- Cools a 1.5 kW motor drive (60 W loss, 40 °C air) and forms its case's left side.
- Datum: case corner; x right, y back, z up. Case: 150 deep, 190 high, 1 mm sheet above and below.
- Mounting face at x = 5; positions as y/z:
  - M3 posts: 23.15/11, 83.95/11, 137.15/11, 30.75/121, 83.95/121, 30.75/179, 137.15/179.
  - Power module, M4: 45.95/39.5, 45.95/92.5.
  - Braking resistor, up to 60 W more, M4: 45.95/153, 121.95/153.
- Fan outside, 60 mm square, M3: y 24.35 and 75.15, z 43 and 93. Its 2.4 mm lead enters at 99.15/5, plug already fitted.
- Front panel: 1 mm edge at x 0 to 1, reaching y = 12.2.
- Cover, M3 from above: x 2, y 18 and 108.
- Back plate at y = 150, M3: x 9.5, z 15, 95, 180.
- Earth screws in front, M4: x −6, z 8 and 18.
- Left of x = 0: 50 mm, of which the fan takes 20.
- 4,000 a year.

Fins of one section along the whole height call for an extrusion, in 6063-T6, sawn to 188 mm. The mounting face is skimmed flat for the power module.

A 6 mm plate spreads the heat into 19 fins, 16 mm high at 7.6 mm pitch; the two end ones close the sides. The 18 gaps give 18 × 2 × 16 × 188 mm = 0.108 m². At 15 W/m²K under the fan, 60 W raises it by 37 K, to about 77 °C, still to be tested. That is without braking: the resistor's full 60 W on top would make it 74 K and about 114 °C, too hot beside the electronics. The fins must therefore grow to 29 mm, out to x = −30, which still leaves the fan its 20 mm; it needs longer screws. They give 18 × 2 × 29 × 188 mm = 0.196 m², and at the same 15 W/m²K the full 120 W raises the sink by 41 K, to about 81 °C, also to be tested. Until then the drive must hold the mean braking power to 15 W, which adds 9 K, to about 86 °C.

Every screw hole in the mounting face comes out in a gap between fins, so drill and tap run right through. The front end fin is 3.5 mm thick to take the earth threads. At the back a 4 mm leg reaches x = 14 for the plate's screws.

A groove 1.5 mm wide holds the panel's edge without screws. The fan lead's 5 mm hole is slit open to the bottom edge, so the lead is laid in sideways with its plug on.

The model, in CadQuery:

```python
"""Heat sink."""

import cadquery as cq

PITCH = {3: 0.5, 4: 0.7, 5: 0.8, 6: 1, 12: 1}
CASE_D = 150
CASE_H = 190
SKIN = 1
SINK_Y, SINK_FACE, SINK_ROOT, FIN_TIP = 10, 5, -1, -17
FINS, FIN_PITCH, FIN_ROOT_T, FIN_TIP_T, END_FIN_T = 19, 7.6, 1.9, 1.4, 3.5
TUCK = 2.5  # the panel's edge stands in a groove of the sink
SINK_MID = (SINK_FACE + SINK_ROOT) / 2
TOP_SCREWS_Y, EARTH_X, EARTH_Z = (18, 108), -6, (8, 18)
BACK_SCREWS_Z = (15, 95, 180)
SINK_LEG = 14
SINK_LEG_T = 4
BACK_SCREW_X = 9.5
TOP_SCREW_THREAD = 8
FAN_PITCH = 50
FAN_Z = 68
MODULE_PITCH = 53
MODULE_Z = 66
RESISTOR_Z = 153


def fin_y(k):
    return SINK_Y + END_FIN_T / 2 + k * FIN_PITCH


def gap_y(k):
    return fin_y(k + 0.5)


FAN_Y, FAN_SCREW_SPAN = fin_y(5), 50.8
FAN_SCREWS = [(FAN_Y + sy * FAN_SCREW_SPAN / 2, FAN_Z + sz * FAN_PITCH / 2) for sy in (-1, 1) for sz in (-1, 1)]
FAN_LEAD_AT, FAN_LEAD_D, FAN_LEAD_SLIT = (gap_y(11), 5), 5, 3  # the lead is laid in from the edge with its plug on
MODULE_Y = gap_y(4)
MODULE_SCREWS = [(MODULE_Y, MODULE_Z + s * MODULE_PITCH / 2) for s in (-1, 1)]
RESISTOR_SCREWS = [(gap_y(4), RESISTOR_Z), (gap_y(14), RESISTOR_Z)]
CONTROL_POSTS = [(gap_y(1), 11), (gap_y(9), 11), (gap_y(2), 121), (gap_y(9), 121)]
POWER_POSTS = [(gap_y(16), 11), (gap_y(16), 179), (gap_y(2), 179)]


def blind_thread(m, depth):
    """A tapped hole running down from z = 0, with the drill's run-on below it."""
    core, run = (m - PITCH[m]) / 2, depth + 3 * PITCH[m]
    return (
        cq.Workplane("XZ")
        .polyline([(0, 0), (m / 2, 0), (m / 2, -depth), (core, -depth), (core, -run), (0, -run - 0.6 * core)])
        .close()
        .revolve(360, (0, 0, 0), (0, 1, 0))
    )


def on_sink(x):
    """A plane parallel to the sink's face, drawn in (y, z)."""
    return cq.Workplane("YZ", origin=(x, 0, 0))


def on_panel(y):
    """A plane parallel to the front panel, drawn in (x, z); it faces the viewer."""
    return cq.Workplane("XZ", origin=(0, y, 0))


def sink_outline(face=SINK_FACE):
    """The extrusion's section."""
    points = [(face, SINK_Y), (face, CASE_D - SINK_LEG_T - 1), (face + 1, CASE_D - SINK_LEG_T), (SINK_LEG, CASE_D - SINK_LEG_T), (SINK_LEG, CASE_D),
              (FIN_TIP, CASE_D), (FIN_TIP, CASE_D - 2), (SINK_ROOT - 0.6, CASE_D - 2.4), (SINK_ROOT, CASE_D - 3)]
    for k in range(FINS - 2, 0, -1):
        flank = [(SINK_ROOT, FIN_ROOT_T / 2 + 0.6), (SINK_ROOT - 0.6, FIN_ROOT_T / 2), (FIN_TIP + 0.4, FIN_TIP_T / 2), (FIN_TIP, FIN_TIP_T / 2 - 0.4)]
        points += [(x, fin_y(k) + t) for x, t in flank] + [(x, fin_y(k) - t) for x, t in flank[::-1]]
    back = SINK_Y + END_FIN_T
    points += [(SINK_ROOT, back + 0.6), (SINK_ROOT - 0.6, back), (FIN_TIP + 0.5, back), (FIN_TIP, back - 0.5), (FIN_TIP, SINK_Y + 0.5), (FIN_TIP + 0.5, SINK_Y)]
    return points + [(-0.2, SINK_Y), (-0.2, SINK_Y + TUCK), (SKIN + 0.3, SINK_Y + TUCK), (SKIN + 0.3, SINK_Y)]


SINK_HOLES = [(3, CONTROL_POSTS + POWER_POSTS + FAN_SCREWS), (4, MODULE_SCREWS + RESISTOR_SCREWS), (FAN_LEAD_D, [FAN_LEAD_AT])]
HOLE_DEPTH = SINK_FACE - SINK_ROOT + 0.6

sink = cq.Workplane("XY", origin=(0, 0, SKIN)).polyline(sink_outline()).close().extrude(CASE_H - 2 * SKIN)
for d, places in SINK_HOLES:
    sink = sink.cut(on_sink(SINK_FACE).pushPoints(places).circle(d / 2).extrude(-HOLE_DEPTH))
sink = sink.cut(
    on_sink(SINK_FACE)
    .center(FAN_LEAD_AT[0], FAN_LEAD_AT[1] / 2)
    .rect(FAN_LEAD_SLIT, FAN_LEAD_AT[1])
    .extrude(-HOLE_DEPTH)
)
for y in TOP_SCREWS_Y:
    sink = sink.cut(blind_thread(3, TOP_SCREW_THREAD).translate((SINK_MID, y, CASE_H - SKIN)))
sink = sink.cut(on_panel(SINK_Y).pushPoints([(EARTH_X, z) for z in EARTH_Z]).circle(2).extrude(-END_FIN_T))
sink = sink.cut(on_panel(CASE_D).pushPoints([(BACK_SCREW_X, z) for z in BACK_SCREWS_Z]).circle(1.5).extrude(SINK_LEG_T))

result = sink
```
